We need the cover for the front half of a round floor robot's top, 100,000 a year. Datum is the robot's centre at floor level, y rearward, z up, in mm.

- It sits in six rubber sockets with 5 mm bores at (±44, −134), (±112, −98) and (±146, −26). Their tops are at z 75.4.
- A turret of 40.9 radius at (0, −69) slides 1.6 rearward in it, and scans from z 82.5 upward.
- Two button rings of 25.4 diameter at (±63.5, −66) pass through. Their flanges lie below z 76.
- Screw heads of 4.2 diameter at x ±37.5 and ±74.5, y −17, reach z 77.3.
- Behind it, a lid with its top at z 79 ends along y −11.4, bowing round the turret's centre at 68.6 radius.
- The bumper's flange slides underneath, up to z 74. Above that, the bumper comes in to radius 163.

It bears only a hand's touch, and must pull off for service.

Everything here can draw straight up and down, so I mould it in ABS in a plain two-part mould. The plate is 3 mm thick, from z 76 to 79, level with the lid. Its rim has a radius of 162.5 mm and ends at z 75.3, clear of the bumper's flange.

The turret reaches 40.9 + 1.6 = 42.5 mm from its centre, so the well gets a radius of 42.6 mm. A raised lip stiffens its edge and stops at z 81.5, 1 mm below the scan.

Six pegs of 5.3 mm grip the 5 mm rubber bores, and 8 mm shoulders rest on the sockets. No screw shows, and the deck pulls off by hand. The pegs are cored at 2.6 mm to keep thick plastic from sinking the visible face.

The ring holes are 25.7 mm. Pockets 1.5 mm deep clear the four screw heads and leave 1.5 mm of skin above them.

The part in CadQuery (millimetres):

```python
"""Deck."""

import math
import cadquery as cq

DECK_R, DECK_Z, DECK_UNDER, DECK_EDGE_Z = 162.5, 79, 76, 75.3
SEAM_Y = -12
SEAM_R = 68
TURRET = (0, -69)
WELL_R = 42.6
BUTTONS = [(x, -66) for x in (-63.5, 63.5)]
RING_D = 25.4
FRAME_TOP = 74
DECK_PEGS = [(s * x, y) for x, y in ((44, -134), (112, -98), (146, -26)) for s in (-1, 1)]
HINGE_X = 56
HINGE_PLATE_T = 1.5
HINGE_SCREWS = [(s * HINGE_X + x, -17) for s in (-1, 1) for x in (-18.5, 18.5)]
FAR = 200


def top_plate():
    """Deck and lid as one round plate."""
    r, z = DECK_R, DECK_Z
    return (
        cq.Workplane("XZ")
        .moveTo(0, z)
        .lineTo(r - 12, z)
        .threePointArc((r - 6.5, z - 0.36), (r - 1, z - 1.3))
        .threePointArc((r - 0.3, z - 1.7), (r, z - 2.4))
        .lineTo(r, DECK_EDGE_Z)
        .lineTo(r - 2, DECK_EDGE_Z)
        .lineTo(r - 2.5, DECK_EDGE_Z + 0.4)
        .lineTo(r - 10, DECK_UNDER)
        .lineTo(0, DECK_UNDER)
        .close()
        .revolve(360, (0, 0), (0, 1))
    )


def seam(z0, z1, blend=50):
    """The front deck's side of the seam, which bows round the turret."""
    # The blend arcs touch the straight seam at x1 and the bow at (x2, y2)
    rise = SEAM_Y + blend - TURRET[1]
    x1 = math.sqrt((SEAM_R + blend) ** 2 - rise**2)
    x2 = x1 * SEAM_R / (SEAM_R + blend)
    y2 = TURRET[1] + rise * SEAM_R / (SEAM_R + blend)
    return (
        cq.Workplane("XY", origin=(0, 0, z0))
        .moveTo(-FAR, -FAR)
        .lineTo(FAR, -FAR)
        .lineTo(FAR, SEAM_Y)
        .lineTo(x1, SEAM_Y)
        .tangentArcPoint((x2, y2), relative=False)
        .threePointArc((0, TURRET[1] + SEAM_R), (-x2, y2))
        .tangentArcPoint((-x1, SEAM_Y), relative=False)
        .lineTo(-FAR, SEAM_Y)
        .close()
        .extrude(z1 - z0)
    )


def holes(points, d, z0, z1):
    return cq.Workplane("XY", origin=(0, 0, z0)).pushPoints(points).circle(d / 2).extrude(z1 - z0)


# Raised lip round the turret's well
lip = (
    cq.Workplane("XZ", origin=(*TURRET, 0))
    .moveTo(WELL_R, DECK_Z)
    .lineTo(WELL_R, 80.7)
    .threePointArc((WELL_R + 0.3, 81.3), (WELL_R + 1, 81.5))
    .lineTo(WELL_R + 1.8, 81.3)
    .threePointArc((WELL_R + 4.5, 79.8), (WELL_R + 8, DECK_Z))
    .close()
    .revolve(360, (0, 0), (0, 1))
)
well = (
    cq.Workplane("XZ", origin=(*TURRET, 0))
    .polyline([(0, DECK_UNDER), (WELL_R + 6, DECK_UNDER), (WELL_R + 2, 78.3), (WELL_R, 78.3), (WELL_R, 82), (0, 82)])
    .close()
    .revolve(360, (0, 0), (0, 1))
)

# Hollow pegs that are pressed into the frame's rubber sockets
PEG_END, PEG_STEP = 68.5, FRAME_TOP + 1.4
slope = math.tan(math.radians(0.6))
peg = (
    cq.Workplane("XZ")
    .polyline([
        (1.3 - (DECK_UNDER - PEG_END) * slope, DECK_UNDER),
        (4, DECK_UNDER),
        (4, PEG_STEP),
        (2.65, PEG_STEP),
        (2.65 - (PEG_STEP - PEG_END) * slope, PEG_END),
        (1.3, PEG_END),
    ])
    .close()
    .revolve(360, (0, 0), (0, 1))
    .val()
)
pegs = cq.Workplane("XY").pushPoints(DECK_PEGS).eachpoint(lambda loc: peg.moved(loc))

result = (
    top_plate()
    .intersect(seam(70, 85))
    .union(lip)
    .cut(well)
    .cut(holes(BUTTONS, RING_D + 0.3, DECK_UNDER, DECK_Z + 1))
    # Room for the hinge plates' screws
    .cut(holes(HINGE_SCREWS, 5.4, DECK_UNDER, DECK_UNDER + HINGE_PLATE_T))
    .union(pegs)
)
```
